A bank of four air valves has to sit on top of a column at the back corner of a bench fixture, clear of the operator's working space, which lies to the right and in front.

Datum: centre of the column's top, x right, y rearward, mm. The column is 80 × 40, long side along x, with M8 threads 18 deep at (±20,0). The valve manifold measures 113 × 58 and is centred at (-23.5,78). Its four M4 screws stand at x -75 and 28, y 68 and 88, and reach 9 mm below it. An air elbow sticks out 23 mm beyond the manifold's left end.

The bank weighs 1.3 kg. Allow another 50 N downward at its rear edge when someone pushes in a tube. Dry room, 20 a year.

The bank hangs behind and to the left of its column, so this is a small cantilever. The worst load is 13 + 50 N at the manifold's rear edge, 87 mm behind the column's face: 5.5 N·m. A section 150 × 12 mm sees 1.5 MPa. A thinner plate would carry it, but the manifold's screws need thread, and 12 mm gives them 10.5.

I use 6061 bought ground to 12 mm, so both faces are ready, and mill outline and holes in one set-up before anodising.

The outline is 150 × 130. Its right and front edges are flush with the column, so nothing reaches over the working space. To the left it runs to x -110, 7 mm past the elbow, and shields it from below. The corners are cut by 2 mm. Two 9 mm holes take M8 screws, which leave 13 mm of a 25 mm screw in the column.

The model, in FreeCAD:

```python
"""Shelf. The origin is the centre of its underside, at (-35, 45, 0) from the centre of the column's top; x right, y rearward, z up.

COLUMN_X, COLUMN_Y, SHELF_AT, BANK_X and BANK_Y are places on the whole fixture, from the middle of its tooling plate's front edge.
"""

import FreeCAD as App
import Part
from FreeCAD import Vector

DEPTH = 285
TAP_DRILL = {3: 2.5, 4: 3.3, 5: 4.2, 8: 6.8}
CLEAR = {3: 3.4, 4: 4.5, 5: 5.5, 8: 9}
PLATE_THREAD = 10.5
COLUMN_X = -132
CELL = 40
COLUMN_Y = DEPTH - CELL / 2
CORES = [(-CELL / 2, 0), (CELL / 2, 0)]
SHELF_L, SHELF_W, SHELF_T, SHELF_CORNER = 150, 130, 12, 2
SHELF_AT = (COLUMN_X + CELL - SHELF_L / 2, DEPTH - CELL + SHELF_W / 2)
BANK_X = -155.5
BANK_Y = 343
MANIFOLD_HOLES = [(x, y) for x in (-51.5, 51.5) for y in (-10, 10)]


def outline(points):
    """A face through corners (x, y)."""
    corners = [Vector(x, y, 0) for x, y in points]
    return Part.Face(Part.makePolygon(corners + corners[:1]))


def cut_corners(length, width, corner):
    """A centred rectangle with its corners cut at 45 degrees."""
    x, y, c = length / 2, width / 2, corner
    return [(c - x, -y), (x - c, -y), (x, c - y), (x, y - c), (x - c, y), (c - x, y), (-x, y - c), (-x, c - y)]


def down(points, z):
    """Places for holes that go down from height z."""
    return [Vector(x, y, z) for x, y in points]


def sunk(shape, places, d, depth):
    for place in places:
        shape = shape.cut(Part.makeCylinder(d / 2, depth, place, Vector(0, 0, -1)))
    return shape


def tapped_through(shape, places, d, thread, depth):
    shape = sunk(shape, places, TAP_DRILL[d], depth)
    return sunk(shape, places, d, thread)


def placed(dx, dy, points):
    return [(x + dx, y + dy) for x, y in points]


SHELF_CLEAR = placed(COLUMN_X - SHELF_AT[0], COLUMN_Y - SHELF_AT[1], CORES)
SHELF_TAPS = placed(BANK_X - SHELF_AT[0], BANK_Y - SHELF_AT[1], MANIFOLD_HOLES)
SHELF_OUTLINE = cut_corners(SHELF_L, SHELF_W, SHELF_CORNER)

shelf = outline(SHELF_OUTLINE).extrude(Vector(0, 0, SHELF_T))
shelf = sunk(shelf, down(SHELF_CLEAR, SHELF_T), CLEAR[8], SHELF_T)
shelf = tapped_through(shelf, down(SHELF_TAPS, SHELF_T), 4, PLATE_THREAD, SHELF_T)

result = shelf
Part.show(result)
```
